When one pole of a two-pole breaker trips, the other must follow. A 3 mm square insulating shaft runs through both poles, and each pole has one of these levers on it. The falling cradle turns the lever in its own pole, and the lever in the other pole releases that latch.

Datum: the shaft's axis; x toward the latch, y up.

- The cradle, 1.5 mm thick and central in the pole, comes down on the lever 7 to 8 mm to the left of the shaft, 3 to 5 mm below it.
- The latch is a plate with its near face at x 5, pivoted at y 8. Its ledge, at y -11, must move more than 0.7 mm toward +x. That takes about 5 N at the lever.
- The shaft may turn 14°.
- A case wall at x 0.5, from y 4.3 to 8.3, can serve as a rest.
- The pole is 20 mm wide, with bores in both side walls that narrow outward from 6.72 to 6.64 mm.
- Live parts surround it.

The lever has three short arms on a hub. The left one reaches 8.8 mm out to meet the cradle. The right one ends at x 5, against the latch plate, 4 to 5 mm below the shaft. The third, the heel, stands up 6.5 mm and leans on the case wall, which sets the rest position.

A turn of 14° moves the right tip about 1 mm toward the latch. The latch's ledge is further from its pivot than the point of contact, so it moves about 1.7 mm before play is taken off, against the 0.7 mm needed.

The hub is 6.6 mm across in the middle, 6.4 mm at its ends, and 19.8 mm long, so it turns in the bores of the case and needs no other bearing. Its square hole narrows from 3.24 mm at both ends to 3.03 mm in the middle. The shaft enters easily and fits closely where the arms are.

Glass-filled, flame-retardant PBT insulates and keeps the 3 mm arms stiff. It is injection moulded.

The model, in CadQuery:

```python
"""Trip lever. One leg is struck by the falling cradle, the other pushes the latch; the heel is its rest.

The shaft's axis, the brief's datum, is at x 11.5, y 36 here; z 0 is the middle of the pole.
"""

import cadquery as cq

DRAFT = 0.6
POLE = 10
SHAFT = 3
SHAFT_AT = (11.5, 36)
SHAFT_HUB = 6.6
# Three convex limbs that overlap in and beside the hub
LEVER_LIMBS = [
    [(10, 42.5), (9.5, 35.7), (12, 35.7), (12, 42.5)],
    [(9.5, 35.7), (2.7, 32.3), (3.4, 31.1), (13.12, 32.66)],
    [(10, 33.4), (14.5, 30.4), (16.5, 31), (16.5, 32), (14, 35.5)],
]

mouth = SHAFT / 2 + 0.12

# Upper half: the hub and its limbs, narrowing away from the parting plane
lever = cq.Workplane("XY").moveTo(*SHAFT_AT).circle(SHAFT_HUB / 2).extrude(POLE - 0.1, taper=DRAFT)
for limb in LEVER_LIMBS:
    lever = lever.union(cq.Workplane("XY").polyline(limb).close().extrude(1.5, taper=DRAFT))

# Square shaft hole, widest at its mouth
shaft_hole = (
    cq.Workplane(cq.Plane(origin=(*SHAFT_AT, POLE), xDir=(1, 0, 0), normal=(0, 0, -1)))
    .rect(2 * mouth, 2 * mouth)
    .extrude(POLE, taper=DRAFT)
)

result = lever.cut(shaft_hole).mirror("XY", union=True)
```
